A sealed transformer tank has a bolted cover, and this gasket keeps the oil in. The oil reaches 100 °C, the air falls to -25 °C, and the pressure inside rises to 0.35 bar.

The tank's mouth is 424 x 914 mm. Round it runs a flat steel rim, 50 mm wide. Steel stops near the rim's outer edge hold the cover's flat underside 6 mm above it, however hard the bolts are pulled.

The bolts are M10 in 12 mm holes, 70 to 75 mm apart. Measured outward from the edge of the mouth, the holes begin at 27 mm along the sides and at 24.5 mm along the ends. The squeezed gasket must reach neither the holes nor the mouth. 600 transformers a year take one each.

Nitrile rubber withstands warm mineral oil. The gasket is laser-cut in one piece from 8 mm sheet, so it has no joint that could leak, and 600 a year need no die almost a metre long.

The stops leave 6 mm, so 8 mm of rubber is squeezed by a quarter. That takes up unevenness in the welded rim and in the cover between bolts.

Rubber keeps its volume. A strip 12 mm wide spreads to 12 x 8 / 6 = 16 mm, 2 mm more on each side. It lies from 10 to 22 mm outside the mouth, and squeezed from 8 to 24 mm. That is 0.5 mm short of the bolt holes at the ends, so a strip 13 mm wide about the same middle would run into them. Lying inside the bolts, it needs no holes of its own.

The opening is 444 x 934 mm and the outside 468 x 958 mm. Corner radii of 4 and 16 mm share a centre and keep the strip 12 mm wide all round.

CAD program (OpenSCAD, mm):

```openscad
// Cover gasket.

$fn = 96;

tank_w = 440;
tank_l = 930;
rim_t = 8;
mouth_w = tank_w - 2 * rim_t;
mouth_l = tank_l - 2 * rim_t;
gasket_w = 12;
gasket_t = 8;
gasket_at = 10;

wide = mouth_w + 2 * gasket_at;
long = mouth_l + 2 * gasket_at;

module rounded_rectangle(w, l, r) {
    offset(r = r)
        square([w - 2 * r, l - 2 * r], center = true);
}

linear_extrude(height = gasket_t)
    difference() {
        rounded_rectangle(wide + 2 * gasket_w, long + 2 * gasket_w, gasket_w + 4);
        rounded_rectangle(wide, long, 4);
    }
```
